- Passes a processor's heat, 165 W, to the air in a server. Two per server, 200,000 a year.
- Datum: centre of the upper face of a flat copper plate, 118 long with the air and 78 across, in mm. The heat arrives through this face.
- Clamping springs, 10 in diameter, stand on the plate at 50 before and behind the centre, 31 to each side.
- Memory sockets begin 40.9 to each side.
- A roof lies 52.4 above the plate.
- Two baffles hang from the roof, 42.4 before the centre and from 35 to each side outwards, down to 22.9 above the plate. The air presses them against the part.
- Fans push about 10 l/s lengthwise through the space, at up to 35 °C.
- The joint to the copper must conduct heat well and last for years of day-and-night running.

The room between springs, sockets and roof is about 90 × 82 × 52 mm, and 165 W needs as much surface in it as the air can pass. I use 43 plates, 84 × 52 mm, at 1.8 mm pitch: 43 × 2 × 84 × 52 = 0.38 m². The stack is 75.9 mm wide and stays 3 mm clear of the springs and 0.4 mm behind the baffles.

The gaps are 1.5 mm wide and 51 mm high. That is 34 to 1, far too slender to extrude, so the plates are stamped from 0.3 mm aluminium 1050, a good conductor. Flanges folded at top and bottom set the pitch and zip each plate to the next. The lower flanges form a nearly closed floor to solder to the copper. Nickel plating lets the solder wet the aluminium.

At 10 l/s the air runs at 3 m/s. With 70 W/m²K and a fin efficiency of 0.4, the feet of the fins sit about 165 / (0.38 × 70 × 0.4) = 16 K above the air between them. At 1.15 J per litre and K, that air warms by 165 / (10 × 1.15) = 14 K on its way, 7 K on average. So the feet are about 23 K above the incoming air, or 58 °C when it enters at 35 °C, an estimate still to be tested.

CAD program (CadQuery, mm):

```python
"""Fin stack. Zipped plates, stacked along z and drawn as one solid.

x runs with the air, y up from the copper. The origin lies in the copper's
upper face under the first plate, 38 to the side of the datum.
"""

import cadquery as cq

FIN_T, FIN_PITCH, FINS, FIN_L, FIN_H = 0.3, 1.8, 43, 84, 52
STACK_H = (FINS - 1) * FIN_PITCH + FIN_T

result = (
    cq.Workplane("YZ", origin=(-FIN_L / 2, FIN_H / 2, STACK_H / 2))
    .rect(FIN_H, STACK_H)
    .rarray(1, FIN_PITCH, 1, FINS - 1)
    .rect(FIN_H - 2 * FIN_T, FIN_PITCH - FIN_T)
    .extrude(FIN_L)
)
```
